A wall unit needs the structural board of its lowest shelf, which carries 20 kg of books spread evenly and may sag 4 mm. It fits between two posts whose inner faces stand 818 mm apart. Measured from the posts' centre line and the middle of the unit, two rear supports offer M5 threads at 387 mm to each side. Two hanging rods come down at 400 mm to each side and 255 mm ahead, each inside an 8.7 mm sleeve with a 12 mm head below the board. Solid strips 16.5 mm wide will later cover the front edge and the ends ahead of the posts, and the finished shelf should be 310 mm deep, 15 mm of it behind the centre line. The room is dry and heated. The works makes 300 a year.

The board has to span 800 mm between its rods without visible sag. I choose 18 mm teak-veneered plywood: with 200 N spread and a stiffness of 8 GPa it sags 1.2 mm, where 12 mm board would sag about 4 mm and leave nothing for creep.

It is a plain rectangle, 817 by 293.5 mm. The length leaves 0.5 mm to each post, and the depth leaves 16.5 mm for the front strip. Two 9 mm holes take the sleeves and two 5.5 mm holes the M5 screws, all straight through. The front holes lie only 8.5 mm from the ends, so the strips glued there also back up the wood around them.

The router drills the holes and cuts the outline, which keeps holes and ends in register. The board is lacquered once its strips are on.

The part in OpenSCAD (millimetres):

```openscad
// Low shelf.

$fn = 96;

POST_X = 427;
POST_W = 36;
BOARD = 18;
LENGTH = 850;
REAR = 15;
LOW_D = 310;
ROD_SET = 40;
ROD_X = 400;                                     // from the middle of the unit to each hanging rod
LUG_HOLE = 22;
M5_CLEAR = 5.5;
SLEEVE_HOLE = 9;
END_PLAY = 0.5;
INNER_X = POST_X - POST_W / 2;
BOLT_X = INNER_X - LUG_HOLE;
CORE_X = INNER_X - END_PLAY;
SHELF_LIP = LENGTH / 2 - CORE_X;
LONG_REACH = LOW_D - REAR - ROD_SET;
SIDES = [-1, 1];
eps = 0.01;

// Cutters for a board's two sleeve nuts and two support screws; z = 0 is its top.
module hanging_holes(reach) {
    for (s = SIDES) {
        translate([s * ROD_X, -reach, -BOARD - eps])
            cylinder(d = SLEEVE_HOLE, h = BOARD + 2 * eps);
        translate([s * BOLT_X, 0, -BOARD - eps])
            cylinder(d = M5_CLEAR, h = BOARD + 2 * eps);
    }
}

// Plan of a shelf's core, which passes between the posts.
module shelf_outline(depth) {
    width = depth - SHELF_LIP;
    translate([0, REAR - width / 2])
        square([2 * CORE_X, width], center = true);
}

depth = LOW_D;
reach = LONG_REACH;

difference() {
    translate([0, 0, -BOARD])
        linear_extrude(height = BOARD)
            shelf_outline(depth);
    hanging_holes(reach);
}
```
